Please design the bracket that ties together four plates in the nose of a model helicopter, one bracket at each side. Measure from the tray's front hole, on the tray's top face, x to the rear and z up, in mm.

- Tray: flat at z 0, hole at x 0.
- Deck: lies on the tray, top at z 1.5, front edge at x 11.5, hole at x 17.5.
- Sloping plate: underside starts at x -4.5, z 12.3 and rises 35° to the rear; holes 7.5 and 21.5 up the slope.
- Upright side plate: 2 outboard of the plane of all those holes; its own holes at x 13.8, z 7.7 and 17.3.

All holes clear M1.6. The motor begins at x 22. Its three wires, each 2.8 thick and together 8 high, run in through the right-hand bracket at about x 3, z 7.5. A 160 g battery may sit as far forward as x -36.5, which pulls the front of each bracket down with 2.4 N; landing shocks come on top. We need 2,000 a year.

Four plates in three directions meet here, so the bracket is a flat profile whose edges and outer face are the seats. I cut it by laser from 4 mm 6061-T6 sheet and drill and tap the holes in a jig. Nothing is bent, so the 35° slope comes straight from the cut.

The 4 mm follows from the side plate, 2 mm off the holes' plane, and leaves 1.2 mm beside each M1.6 thread in the edge. All holes lie on the middle plane or run right through, so one piece fits either side.

Both feet are 2.5 mm thick, which gives up to seven threads, ample for 2.4 N and shocks. The front leg is 2.5 mm wide. The rear leg is 4.3 mm, because the side plate's two screws go into it and need at least 1.2 mm of metal at each edge. The space between the legs is left open for the motor's wires, which also saves weight.

CAD program (CadQuery, mm):

```python
"""Slant bracket. Drawn in x and z: the front foot stands on the tray, the back one on the deck.
The brief's z is the sketch's y, and the brief's datum lies at x = -77.5, y = 81."""

from math import cos, radians, sin
import cadquery as cq

Y = cq.Vector(0, 1, 0)
M1_6 = 1.6
PLATE_T = 1.5
DECK_Z = 81
DECK_TOP = DECK_Z + PLATE_T
NOSE_T = 4
FRONT_FOOT_X = -77.5
BACK_FOOT_X = -60
FOOT_T = 2.5
SLANT_AT, SLANT, SLANT_L, SLANT_SCREWS = (-82, 93.3), 35, 26.5, (7.5, 21.5)
BRACKET_SCREWS = [(-63.7, 88.7), (-63.7, 98.3)]


def plate(t, *corners):
    """A plate, t thick about z = 0, through corners (x, y) or (x, y, radius)."""
    body = cq.Workplane("XY", origin=(0, 0, -t / 2)).polyline([c[:2] for c in corners]).close().extrude(t)
    for x, y, radius in (c for c in corners if len(c) > 2):
        body = body.edges(cq.selectors.NearestToPointSelector((x, y, 0))).fillet(radius)
    return body


def hole(at, into, d, depth):
    return cq.Workplane(cq.Plane(origin=at, normal=into)).circle(d / 2).extrude(depth)


def polar(r, angle):
    return cq.Vector(r * cos(radians(angle)), r * sin(radians(angle)), 0)


def on_slant(along, above=0):
    """A point (x, z) on the nose's slope."""
    p = cq.Vector(*SLANT_AT) + polar(along, SLANT) + polar(above, SLANT + 90)
    return p.x, p.y


front, back = SLANT_AT[0], -61.7
bracket = plate(
    NOSE_T,
    (front, DECK_Z), (FRONT_FOOT_X + 2, DECK_Z), (FRONT_FOOT_X + 2, DECK_Z + FOOT_T), (-79.5, DECK_Z + FOOT_T, 0.8), (-79.5, 92, 1.5),
    (-72.5, 96.6, 4), (-66, 93.5, 4), (-66, DECK_TOP), (BACK_FOOT_X + 2, DECK_TOP), (BACK_FOOT_X + 2, DECK_TOP + FOOT_T), (back, DECK_TOP + FOOT_T, 0.8),
    (back, 103, 2), on_slant(SLANT_L - 1, -2.5), on_slant(SLANT_L - 1), SLANT_AT,
)
for x, y in BRACKET_SCREWS:
    bracket = bracket.cut(hole((x, y, -NOSE_T / 2), (0, 0, 1), M1_6, NOSE_T))
bracket = bracket.cut(hole((FRONT_FOOT_X, DECK_Z, 0), Y, M1_6, FOOT_T + 0.5))
bracket = bracket.cut(hole((BACK_FOOT_X, DECK_TOP, 0), Y, M1_6, FOOT_T + 0.5))
for along, depth in zip(SLANT_SCREWS, (3.2, 6.5)):
    bracket = bracket.cut(hole((*on_slant(along), 0), polar(1, SLANT - 90), M1_6, depth))

result = bracket
```
